A charger cabinet of 550 N, cable included, is hung by hand on a slotted steel plate. Four of these parts on its back hook into the slots. Datum: the cabinet's back face and the lower end of a slot.

- The plate is 3 mm thick; its front is 22 mm from the cabinet.
- Each slot is 5 mm wide at its lower end, widens to 13 mm and is 42 mm high. The cabinet goes in 16 mm high and is then lowered.
- The back is 1.5 mm steel. A brace on it offers a ledge 20 mm deep, 12 mm below the slot's end.
- Two parts may carry all the weight. One may be pulled away from the plate with 310 N.
- At the upper pair, a locking screw's tip stands 53.5 mm up, 10 mm from the cabinet, and must prevent unhooking.
- Outdoors, -25 to 50 °C.
- 8,000 a year.

Each ear is one laser-cut piece of 3 mm mild steel with a single bend. A foot is welded to the cabinet's back, and an upright web carries the hook. At 8,000 a year this needs no tool of its own.

The hook's neck is 24 mm high and rests on the slot's end. Behind the plate the hook drops 10 mm, so at a lift of 16 mm it passes with 6 mm to spare. It leaves 0.9 mm behind the plate for paint and bends, and its sloped lower corner helps it down.

The web is 65 mm high. Welded to the brace's ledge as well, it bears on the plate with its edge, below and above the slot. Its top ends 0.5 mm under the locking screw, so the hook cannot rise the 10 mm it needs to come free.

The foot is the weakest place. If only its far edge held, 310 x 26 / 97.5 would give 83 MPa, well within mild steel.

The model, in OpenSCAD:

```openscad
// Hanging ear. Its hook goes through a slot in the hanging plate and drops behind it

$fn = 96;

COLUMN_Y = 285;
CAB_D = 260;
HANGER_T = 3;
EAR_T = 3;
EAR_NECK = 24;
EAR_DROP = 10;
EAR_HEEL = 12;
EAR_TOP = 53;

shoulder = COLUMN_Y - HANGER_T - CAB_D;
behind = shoulder + HANGER_T + 0.9;
tip = shoulder + 15;

// Points of a quarter arc, from angle a to angle b
function arc(centre, r, a, b) =
    let (steps = $fn / 4)
    [for (i = [0 : steps])
        let (angle = a + (b - a) * i / steps)
        centre + r * [cos(angle), sin(angle)]];

// The section of the sheet, with an inner bend radius of EAR_T
module folded() {
    bend = [EAR_T / 2 - 2 * EAR_T, 2 * EAR_T];
    polygon(concat(
        [[-26, 0]],
        arc(bend, 2 * EAR_T, -90, 0),
        [[EAR_T / 2, shoulder], [-EAR_T / 2, shoulder]],
        arc(bend, EAR_T, 0, -90),
        [[-26, EAR_T]]
    ));
}

// The hook in y, z. Its root runs into the sheet by EAR_T
module hook() {
    polygon(concat(
        [
            [shoulder - EAR_T, 0],
            [behind, 0],
            [behind, 3 - EAR_DROP],
            [behind + 2, -EAR_DROP]
        ],
        arc([tip - 3, 3 - EAR_DROP], 3, -90, 0),
        arc([tip - 5, EAR_NECK - 5], 5, 0, 90),
        [[shoulder - EAR_T, EAR_NECK]]
    ));
}

union() {
    translate([0, 0, -EAR_HEEL])
        linear_extrude(height = EAR_HEEL + EAR_TOP)
            folded();

    rotate([90, 0, 90])
        linear_extrude(height = EAR_T, center = true)
            hook();
}
```
